Design the front closure of a 63 mm air cylinder, which also guides and seals the rod. Measure from its inner face, outward.

- Barrel: about 63 mm bore at the datum, 64.3 mm from 1.5 mm up to a 45° step at 6.35 mm, then a 65 mm seat. A 4 mm air drilling centred at 4 mm must stay open.
- A retaining ring, with 0.15 mm of play in its groove, bears on it at 11.85 mm; the ring's lugs reach in to 50 mm diameter.
- The barrel ends at 19 mm, and nothing may stand proud of it.
- Rod 19.95 mm, in a pressed bush 20 × 23 × 10 mm; rod seal 20 × 28 × 4 mm with a wiper; O-ring 62 × 1.5 mm to the barrel.
- The piston strikes the inner face on a ring 47 mm in mean diameter, 3 mm wide, with 11.7 kN.
- Air at 1.0 MPa, 5 to 60 °C.
- Yearly need: 20,000.

The blow lands at 47 mm diameter but is held at the rim, so the part needs depth between the two without a solid block. Die-cast A380 gives a cup: a 4.5 mm floor, a 35 mm boss and four diagonal webs 5 mm wide. The webs blend into boss and rim with 3 mm radii, because their crests are stretched at each knock. I estimate 129 MPa there, to be tested.

The pockets have 3° of draft and the boss 2°. Rim, bush seat and seal groove are turned in one chucking, so the rod runs true to the barrel.

The nose is 59 mm across, which leaves 2.65 mm all round for air from the drilling. The bush drops through a 23.4 mm mouth and is pressed only into its own seat, against a 2 mm shoulder. The O-ring has 1.2 mm of depth, a 20% squeeze. The boss ends at 18.7 mm, because under pressure the ring's play lets the part move out by 0.15 mm: a boss flush at 19 mm would then stand that much proud and miss the brief. This one stays 0.15 mm below the barrel's end even with the play taken up.

The model, in CadQuery:

```python
"""Collar."""

import math
import cadquery as cq

STROKE = 20
TRAVEL = STROKE + 0.3                           # between the stops: the stroke is sold as 20 +1/0
LEAD_IN, EDGE = 0.5, 0.3                        # chamfers
TUBE_L = 66
WALL_T = 7
COLLAR_SEAT, SEAT_PLAY, NOSE_L = 65, 0.08, 6.2  # the play comes off the collar
RING_GROOVE_W = 2.65
RING_LIP = 4.5
PISTON_L = 19.7
PISTON_AT = WALL_T
COLLAR_AT = PISTON_AT + PISTON_L + TRAVEL
RIM_AT = COLLAR_AT + NOSE_L
RING_AT = TUBE_L - RING_LIP - RING_GROOVE_W
RIM_L = RING_AT - RIM_AT
STEP_D = COLLAR_SEAT - 2 * LEAD_IN              # the collar's lead-in starts here and stops on a 45 degree step
GASKET = (62, 1.5, 2, 1.2)
NOSE_D, BOSS_D, BOSS_EDGE = 59, 35, 1
BOSS_SINK = 0.3                                 # twice the retaining ring's play, so the boss never stands proud of the tube
COLLAR_L = TUBE_L - COLLAR_AT - BOSS_SINK       # the boss centres nothing
GASKET_GROOVE_AT = NOSE_L + 1.3
POCKET_D, FLOOR_T, POCKET_R = 53, 4.5, 3
WEB_T, WEB_SINK, WEB_EDGE = 5, 3, 1             # the piston's knock stretches the webs' crests, so they blend into boss and rim
BOSS_DRAFT, POCKET_DRAFT, DIE_STOCK = 2, 3, 0.5
BUSH_SEAT = 23
BUSH_STOP_D = 21
BUSH_STOP_L = 2
MOUTH_D = 23.4
ROD_SEAL_D = 28
ROD_SEAL_AT = 12.5
ROD_SEAL_W = 4.15


def slope(degrees):
    return math.tan(math.radians(degrees))


def half_section(*corners):
    """The outline to revolve about z, from (diameter, z) corners."""
    return cq.Workplane("XZ").polyline([(d / 2, z) for d, z in corners]).close()


def band(inner, outer, start, width):
    """The half section of a plain ring or groove."""
    return half_section((inner, start), (outer, start), (outer, start + width), (inner, start + width))


def rim(part, diameter, z):
    """The circular edges of that diameter at that height."""
    return part.edges("%CIRCLE").filter(lambda e: abs(2 * e.radius() - diameter) < 1e-3 and abs(e.Center().z - z) < 1e-3)


def collar_casting():
    """The collar as it leaves the die, parted at the foot of its rim: a cup round the boss, with four diagonal webs."""
    face, web_top = NOSE_L + RIM_L + DIE_STOCK, NOSE_L + RIM_L - WEB_SINK
    nose, outer, core = NOSE_D + 2 * DIE_STOCK, COLLAR_SEAT + 2 * DIE_STOCK, BUSH_STOP_D - 2 * DIE_STOCK
    parting, step = NOSE_L - DIE_STOCK, BUSH_STOP_L + DIE_STOCK
    outside, inside = 2 * slope(BOSS_DRAFT), 2 * slope(POCKET_DRAFT)      # change of diameter a millimetre
    pocket_foot, boss_foot = POCKET_D - (face - FLOOR_T) * inside, BOSS_D + (COLLAR_L - FLOOR_T) * outside
    mouth = BUSH_SEAT - DIE_STOCK
    web_foot = WEB_T + (web_top - FLOOR_T) * inside

    casting = half_section(
        (core, -DIE_STOCK), (nose, -DIE_STOCK), (nose + NOSE_L * outside, parting), (outer + RIM_L * outside, parting), (outer, face),
        (POCKET_D, face), (pocket_foot, FLOOR_T), (boss_foot, FLOOR_T), (BOSS_D, COLLAR_L), (mouth, COLLAR_L),
        (mouth - (COLLAR_L - step) * outside, step),
    ).revolve()
    casting = rim(casting, BOSS_D, COLLAR_L).add(rim(casting, nose + NOSE_L * outside, parting)).fillet(BOSS_EDGE)

    web = (
        cq.Workplane("XZ")
        .workplane(offset=BOSS_D / 2 - 1)
        .polyline([(-web_foot / 2, FLOOR_T), (web_foot / 2, FLOOR_T), (WEB_T / 2, web_top), (-WEB_T / 2, web_top)])
        .close()
        .extrude((POCKET_D - BOSS_D) / 2 + 2)
    )
    for angle in range(45, 360, 90):
        casting = casting.union(web.rotate((0, 0, 0), (0, 0, 1), angle))
    casting = casting.edges("%LINE").filter(lambda e: abs(e.Center().z - web_top) < 0.1).fillet(WEB_EDGE)

    def in_pockets(e):
        middle = e.positionAt(0.5)
        return BOSS_D < 2 * math.hypot(middle.x, middle.y) < POCKET_D

    corners = casting.edges().filter(in_pockets).filter(
        lambda e: e.BoundingBox().zmin < FLOOR_T + 0.1 and e.BoundingBox().zmax < web_top
    )
    return corners.fillet(POCKET_R)     # the upright corners run on over the crests


def collar_bore():
    """(diameter, z) corners of the collar's bore from the inner face outward, without the seal groove."""
    return [(BUSH_STOP_D, 0), (BUSH_STOP_D, BUSH_STOP_L), (BUSH_SEAT, BUSH_STOP_L), (BUSH_SEAT, ROD_SEAL_AT - LEAD_IN), (MOUTH_D, ROD_SEAL_AT),
            (MOUTH_D, COLLAR_L - LEAD_IN), (MOUTH_D + 2 * LEAD_IN, COLLAR_L)]


def collar_outside():
    """(diameter, z) corners of what is turned on nose and rim, without the gasket's groove."""
    d, face = COLLAR_SEAT - SEAT_PLAY, NOSE_L + RIM_L
    return [(NOSE_D - 2 * LEAD_IN, 0), (NOSE_D, LEAD_IN), (NOSE_D, NOSE_L), (STEP_D, NOSE_L), (d, NOSE_L + (d - STEP_D) / 2),
            (d, face - EDGE), (d - 2 * EDGE, face), (POCKET_D - 1, face)]


_, _, width, depth = GASKET
turned = half_section(
    *collar_outside(), (POCKET_D - 1, COLLAR_L + 1), (MOUTH_D + 2 * LEAD_IN, COLLAR_L + 1), *reversed(collar_bore())
).revolve()

result = (
    collar_casting()
    .intersect(turned)
    .cut(band(COLLAR_SEAT - 2 * depth, COLLAR_SEAT, GASKET_GROOVE_AT, width).revolve())
    .cut(band(0, ROD_SEAL_D, ROD_SEAL_AT, ROD_SEAL_W).revolve())
)
```
